A toy's clockwork needs a wheel on its crankshaft that speeds up the next shaft 5.5 times, toward a brake.

- Next shaft: 7.8 mm away, with an 8-tooth pinion of module 0.3, 20° pressure angle and profile shift +0.3. The pinion's teeth run past the seat given below and end 5.05 mm from the toy's centre plane.
- Seat on the crankshaft: eight teeth of a module 0.4 pinion (shift +0.3) turned down to 3.14 mm diameter, root diameter 2.44 mm. They begin at a shoulder 4.25 mm from the toy's centre plane, and their end is riveted over the wheel.
- The motor plate's inner face is at 5.2 mm, and the riveted end needs 0.2 mm.
- In this plane the toy's front wall comes within 7.9 mm of the crankshaft's axis, and nothing else within 9 mm.
- Torque: 7.5 N mm at most, if the brake jams. Normal speed is 2 to 3 turns a second.
- Lightly oiled, 20,000 a year, low cost.

The ratio asks for 8 × 5.5 = 44 teeth, and at module 0.3 these fit the 7.8 mm centres exactly. The pinion is shifted outward by 0.3 module, so I shift the wheel inward by as much. With 0.08 mm backlash the stamped teeth won't bind. The wheel is 13.6 mm across.

I stamp it from 0.4 mm steel: teeth and hole come from one die, and no tooth is cut singly. A jammed brake puts 7.5 / 6.6 = 1.1 N on a tooth. Even if the root were only as thick as the tooth at its pitch line, 0.33 mm, bending would be 1.1 × 0.675 × 6 / (0.4 × 0.33²), a little over 100 MPa, which mild steel bears.

The hole copies the eight turned-down teeth with 0.05 mm of play, so they carry the torque and the riveting only has to keep the wheel on. After stamping it is tumbled and zinc plated.

The model, in build123d:

```python
"""Crank wheel. z = 0 is its face on the shoulder, 4.25 mm from the toy's centre plane, and z points toward the motor plate."""

import math
from functools import cache
from build123d import *

LAP = 0.05  # play of the hole on its seat
STAGES = ((0.4, 52, 8, 145), (0.3, 44, 8, 85), (0.3, 40, 8, 48))  # module, wheel, pinion, direction to the next shaft
SHIFT, BACKLASH, PRESSURE_ANGLE = 0.3, 0.08, 20
WHEEL_T = 0.4
STUB_H = 0.35


def polar(length, angle, start=(0, 0)):
    return (start[0] + length * math.cos(math.radians(angle)), start[1] + length * math.sin(math.radians(angle)))


def pad(plane, sketch, start, end, mode=Mode.ADD):
    extrude(plane.offset(start) * sketch, amount=end - start, dir=plane.z_dir, mode=mode)


def cut(plane, sketch, start, end):
    pad(plane, sketch, start, end, Mode.SUBTRACT)


def gear_radii(module, teeth, shift):
    """Root and tip."""
    return module * (teeth / 2 + shift - 1.25), module * (teeth / 2 + shift + 1)


@cache
def gear_outline(module, teeth, shift, backlash=0, tip=None, root=None):
    """Involute teeth, the first on +x."""
    pitch, pressure = module * teeth / 2, math.radians(PRESSURE_ANGLE)
    base = pitch * math.cos(pressure)
    root, tip = root or gear_radii(module, teeth, shift)[0], tip or gear_radii(module, teeth, shift)[1]
    thickness = module * (math.pi / 2 + 2 * shift * math.tan(pressure)) - backlash

    def flank(r, tooth, side):
        roll = math.acos(min(base / r, 1))
        half = thickness / (2 * pitch) + math.tan(pressure) - pressure - math.tan(roll) + roll
        return polar(r, 360 * tooth / teeth + side * math.degrees(half))

    start = max(root, base)
    with BuildSketch() as sketch:
        with BuildLine():
            for k in range(teeth):
                for side in (-1, 1):
                    ThreePointArc(*[flank(r, k, side) for r in (start, (start + tip) / 2, tip)])
                    if start > root:
                        Line(flank(root, k, side), flank(start, k, side))
                ThreePointArc(flank(tip, k, -1), polar(tip, 360 * k / teeth), flank(tip, k, 1))
                ThreePointArc(flank(root, k, 1), polar(root, 360 * (k + 0.5) / teeth), flank(root, k + 1, -1))
        make_face()
    return sketch.sketch


def stub_radius(stage):
    module, _, teeth, _ = STAGES[stage]
    return gear_radii(module, teeth, SHIFT)[0] + STUB_H


def stub_teeth(stage, play=0):
    """A pinion's teeth, turned down to a splined seat."""
    module, _, teeth, _ = STAGES[stage]
    return gear_outline(module, teeth, SHIFT, -play, stub_radius(stage) + play / 2, stub_radius(stage) - STUB_H + play / 2)


def wheel_teeth(stage):
    return gear_outline(*STAGES[stage][:2], -SHIFT, BACKLASH)


stage = 1

with BuildPart() as wheel:
    pad(Plane.XY, wheel_teeth(stage), 0, WHEEL_T)
    cut(Plane.XY, stub_teeth(stage - 1, LAP), 0, WHEEL_T)

result = wheel.part
```
